On a vacuum glass lifter, two uprights carry the suction cups. Each is a 50 mm square tube welded across a short sleeve that slides on a crossbar. The sleeve is 116 long but the upright covers only its middle 50, so the joint is weak against twisting in the plane of the glass. Add a piece that ties the sleeve's inner end to the upright, once above and once below the crossbar: four per machine, 240 a year.

Take the crossing of the two centre lines as zero. The sleeve's outer faces are 30.8 above and below, and it ends at 58. Its open edge is flush with the upright's back face, and your piece may lie against that face.

If one vacuum circuit fails, the joint sees 270 N m; allow double for shocks. Keep it light, since it hangs at the machine's far end. Used outdoors.

The lightest way to stop a twist is a slanting strut, so the brace is a narrow strip instead of a full gusset. It stands on the sleeve's end, between 42 and 58 from the middle, and leans in to meet the upright's centre line 125 up, lying flat on its back face. Both ends can be reached for welding.

Sharing 270 N m between the upper and lower braces, 250 apart, puts 1.1 kN across each, or about 2.3 kN along the slant. The strip is 16 wide, 14 measured square to its length, and 6 thick. That gives about 27 MPa, and 55 with shocks. It is only about 107 long, so it will not buckle.

It is laser-cut from S355 plate with straight edges and no holes. The same blank, turned over, serves above and below the crossbar and on both uprights.

The part in build123d (millimetres):

```python
"""Upright brace."""

from functools import cache
from build123d import *

THIN = 6
BAR = 50
SLEEVE_T = 5
SLEEVE_L = 116
SLEEVE_PLAY = 1.6  # the sleeve's inside is this much larger than the crossbar, in height and in depth: the bar's tolerance takes 0.5 of it and four coats of powder 0.32
BRACE_W, BRACE_H = 16, 125
UP = (0, 0, 1)


def outline(*corners):
    """A polygon; a corner (x, y, r) is rounded."""
    with BuildSketch() as sketch:
        Polygon(*[corner[:2] for corner in corners], align=None)
        for x, y, *radius in corners:
            if radius:
                fillet(sketch.vertices().sort_by_distance((x, y, 0))[0], radius[0])
    return sketch.sketch


def flat(profile, t):
    extrude(profile, t, dir=UP)


@cache
def make_upright_brace():
    foot = (BAR + SLEEVE_PLAY) / 2 + SLEEVE_T
    with BuildPart() as brace:
        flat(outline((-SLEEVE_L / 2, foot), (BRACE_W - SLEEVE_L / 2, foot), (BRACE_W / 2, BRACE_H), (-BRACE_W / 2, BRACE_H)), THIN)
    return brace.part


result = make_upright_brace()
```
